We need a removable stop that keeps a battery from sliding forward out of a mobile robot. Fitters take it off to change the pack.

Take the battery's front face as datum, with heights from the steel base plate. The battery is 140 mm wide, weighs 3.4 kg and stands on a 2 mm tray, whose front edge is 0.5 mm ahead of the datum. Its lower edges are rounded to 3 mm. The base plate has two M4 threads, 18 mm ahead of the datum and 45 mm either side of the centreline. A loudspeaker begins 44 mm ahead of the datum. Straps hold the battery down and sideways.

An emergency stop pushes the battery forward with about 9 N. The space is dry indoors. Quantity: 200 a year.

A force of 9 N asks little of any metal, so simplicity decides: an angle of 2 mm DC01 steel, laser-cut, bent once and zinc-plated.

The upright is 120 mm wide and stands 1 mm ahead of the battery, clear of the tray's edge. It is 14 mm high. The tray takes 2 mm and the battery's rounded edge 3 mm, which leaves 9 mm against the flat face. With the load at the very top, the sheet sees less than 2 MPa.

The foot points forward, away from the battery, so both screws can be reached from above with the pack in place. Its 4.5 mm holes lie 17 mm from the upright's face. The foot is 26 mm long, which leaves 9 mm beyond the holes' centres and 17 mm to the loudspeaker.

The bend has an inside radius of 2 mm, one sheet thickness.

The model, in build123d:

```python
"""Battery stop. With this and the speaker off, the battery slides out forward under its straps."""

from build123d import *

SHEET_T = 2
CLEAR = {3: 3.4, 4: 4.5, 6: 6.6, 8: 9, 12: 13}  # clearance holes, ISO 273
BATTERY_L = 190
BATTERY_STOP_FOOT, BATTERY_STOP_SCREWS = 26, [(-45, -113), (45, -113)]


def bent_angle(foot, height, thickness, width):
    """An angle bent from strip: its upright's outer face is y = 0, its foot points to -y, width along x."""
    with BuildPart() as part:
        with BuildSketch(Plane.YZ) as section:
            Polygon((0, 0), (0, height), (-thickness, height), (-thickness, thickness), (-foot, thickness), (-foot, 0), align=None)
            fillet(section.vertices().sort_by_distance((0, 0, 0))[0], 2 * thickness)
            fillet(section.vertices().sort_by_distance((-thickness, thickness, 0))[0], thickness)
        extrude(amount=width / 2, both=True)
    return part.part


BATTERY_ROOM, TRAY_LIP, TRAY_LIP_W = 0.5, 12, 120
BATTERY_STOP_Y = -BATTERY_L / 2 - 2 * BATTERY_ROOM

with BuildPart() as stop:
    add(bent_angle(BATTERY_STOP_FOOT, TRAY_LIP + SHEET_T, SHEET_T, TRAY_LIP_W))
    with Locations(*[(x, y - BATTERY_STOP_Y) for x, y in BATTERY_STOP_SCREWS]):
        Cylinder(CLEAR[4] / 2, 10, mode=Mode.SUBTRACT)

result = stop.part
```
